In a crawling toy, this piece joins a turning crank pin to a rod on the rocking rear frame, 37 mm away centre to centre. Pin and rod are both 2 mm steel. It runs between soft collars whose faces stand 2.2 mm apart, the outer ones being slid along pin and rod to set 0.1 mm of play on each side, and makes one cycle every 1.5 s. When a child leans on the toy at full stretch it is pulled with about 30 N. It works indoors, in full view on the toy's side, and 100,000 are needed a year.

Thickness comes first: the collars leave 2.2 mm, so 2 mm plywood runs with 0.1 mm on each side. A sheet can be some 0.2 mm thicker or thinner than its name, and the outer collars are then slid to keep that play. The outline is flat, so a laser cuts it complete, with no tool to pay for.

Both holes are 2.3 mm, which gives the 2 mm steel 0.3 mm of play and lets the wood turn on it directly. The ends are round and 12 mm wide, so 4.85 mm of wood surrounds each hole. Across the hole, 30 N on 9.7 × 2 mm is only 1.5 MPa; on the pin itself it is 7.5 MPa.

Overall it measures 49 mm. It is the same from either end and either face, so it can't be fitted the wrong way round.

CAD program (FreeCAD, mm):

```python
"""Link."""

import FreeCAD as App
import Part
from FreeCAD import Vector

PLY = 2
ROD_D = 2
CUT_PLAY = 0.3  # in a laser-cut hole
PIVOT_HOLE = ROD_D + CUT_PLAY
LINK_L = 37
LINK_W = 12

r = LINK_W / 2
outline = Part.Wire([
    Part.LineSegment(Vector(0, -r, 0), Vector(LINK_L, -r, 0)).toShape(),
    Part.Arc(Vector(LINK_L, -r, 0), Vector(LINK_L + r, 0, 0), Vector(LINK_L, r, 0)).toShape(),
    Part.LineSegment(Vector(LINK_L, r, 0), Vector(0, r, 0)).toShape(),
    Part.Arc(Vector(0, r, 0), Vector(-r, 0, 0), Vector(0, -r, 0)).toShape(),
])
link = Part.Face(outline).extrude(Vector(0, 0, PLY))
for x in (0, LINK_L):
    link = link.cut(Part.makeCylinder(PIVOT_HOLE / 2, PLY + 2, Vector(x, 0, -1)))

result = link
Part.show(result)
```
